Where cables enter or leave the servo boxes of a robot arm, the opening needs a collar that holds the end of their spiral wrap and hides the hole.

- Wall: 3 mm thick, with an 11.2 mm round hole. Datum: the wall's outer face on the hole's axis.
- One opening also has a slot, 13.2 x 4.4 mm, across the hole's centre. It must be covered.
- At the other two the wall ends 2.6 mm beside the hole's axis. A cover 5.5 mm thick, with an 11.6 mm hole, closes the rest, flush outside.
- Cables: one or two, 3.4 mm each, already in place with plugs 12.4 mm wide at both ends, so nothing can be threaded over them.
- Spiral wrap: 11 mm outside; it ends in the collar.
- It goes on and comes off by hand, from outside, without tools.
- A cable tie inside the box, with a head 4 mm wide, sits on the cables right behind the collar. When they are pulled it bears on the collar, which carries that pull and the wrap's sway as the arm moves.
- Three per machine, 30 a year.

Cables that keep their plugs on can only enter from the side, so the collar is slit along its whole length. The slit is 3.8 mm wide for a 3.4 mm cable. Outside the wall it stops 1.3 mm short of the back, which becomes a hinge; the narrower spigot it cuts into two halves.

Pinching the collar closes the slit and draws in two barbs behind the wall. They stand 0.5 mm proud of the 11 mm spigot and catch about 0.4 mm a side in the 11.2 mm hole. They begin 3.2 mm behind the collar. At 3 mm, exactly the wall's thickness, a wall printed 0.1 mm too thick would keep them from springing out.

The slit points toward the cover, or, in the slotted opening, an eighth of a turn away from the slot. A quarter turn from the cover or the slot, one barb would lie inside the thicker cover, or both 5 mm barbs over the 4.4 mm slot, with next to nothing to catch.

A tug on the cables brings the tie against the barbs. With 30 N on one barb, its 5 x 0.4 mm ledge bears 15 MPa, and ABS stands about 40. Behind the slit the tie's head, 4 mm over 3.8 mm, could be pulled through, so in all three openings the tie goes on with its head behind a barb.

Outside the wall the collar is 17 mm across, which covers the 13.2 mm slot, and 10 mm long. Its mouth is bored 11.6 mm for the wrap and narrows to 7.4 mm, so the wrap stops there while two cables pass on.

With the slit along the slot, 1 mm at each end of the slot would show through it, and the slot must be covered. So there the collar goes in an eighth of a turn on. The slit then clears the slot's ends by 0.2 mm, and each barb still catches over about 4.7 of its 5 mm, which makes 16 MPa of the 15.

I print it solid in ABS, mouth on the bed and spigot up. ABS gives enough at the thin back to be pinched.

The part in build123d (millimetres):

```python
"""Cable sleeve. Slit toward +x, so that it goes over the leads; pinched, it bends at its back and its two barbs let go. The cable tie's head goes behind a barb, not behind the slit."""

from build123d import *

SLIDE = 0.3
RUN = 0.4
EDGE = 0.5
FINE_EDGE = 0.3
BOX_WALL = 3
BARB_PLAY = 0.2  # lets the barbs spring out behind a wall printed too thick
SLEEVE_D, SLEEVE_L, SLEEVE_SLIT = 17, 10, 3.8
SPIGOT_D, SLEEVE_BORE, SLEEVE_HINGE, BARB, BARB_L, BARB_W = 11, 7.4, 1.3, 0.5, 1.6, 5
WRAP_D = 11
NZ = (0, 0, -1)
ON_BASE, HANGING = (Align.CENTER, Align.CENTER, Align.MIN), (Align.CENTER, Align.CENTER, Align.MAX)
CUT = Mode.SUBTRACT


def field(u0, u1, v0, v1, r=0, mode=Mode.ADD):
    """A rectangle between two corners of the open sketch, with corner radius r."""
    with Locations(((u0 + u1) / 2, (v0 + v1) / 2)):
        if r:
            RectangleRounded(abs(u1 - u0), abs(v1 - v0), r, mode=mode)
        else:
            Rectangle(abs(u1 - u0), abs(v1 - v0), mode=mode)


def holes(spots, way, d, depth, mouth=0):
    """Holes that run from the spots along way; mouth is the diameter of a countersink or lead-in."""
    with Locations(*[Plane(spot, z_dir=way) for spot in spots]):
        Cylinder(d / 2, depth, align=ON_BASE, mode=CUT)
        if mouth:
            Cone(mouth / 2, d / 2, (mouth - d) / 2, align=ON_BASE, mode=CUT)


spigot, neck, wrap = SPIGOT_D / 2, BOX_WALL + BARB_PLAY, WRAP_D + 2 * SLIDE
with BuildPart() as sleeve:
    with BuildSketch(Plane.XZ):
        Polygon((0, -neck), (0, -neck - BARB_L), (spigot - FINE_EDGE, -neck - BARB_L), (spigot + BARB, -neck - RUN), (spigot + BARB, -neck), align=None)
    revolve(axis=Axis.Z)
    Box(BARB_W, SLEEVE_D, 2 * SLEEVE_L, mode=Mode.INTERSECT)
    Cylinder(spigot, neck, align=HANGING)
    Cylinder(SLEEVE_D / 2, SLEEVE_L, align=ON_BASE)
    chamfer(sleeve.edges().sort_by(Axis.Z)[-1], EDGE)
    holes([(0, 0, SLEEVE_L)], NZ, SLEEVE_BORE, 2 * SLEEVE_L)
    holes([(0, 0, SLEEVE_L)], NZ, wrap, SLEEVE_L - 4, wrap + 2 * EDGE)
    holes([(0, 0, 4)], NZ, SLEEVE_BORE, 3, wrap)
    with BuildSketch():
        field(SLEEVE_HINGE - SLEEVE_D / 2, SLEEVE_D, -SLEEVE_SLIT / 2, SLEEVE_SLIT / 2, 1)
    extrude(amount=SLEEVE_L, both=True, mode=CUT)

result = sleeve.part
```
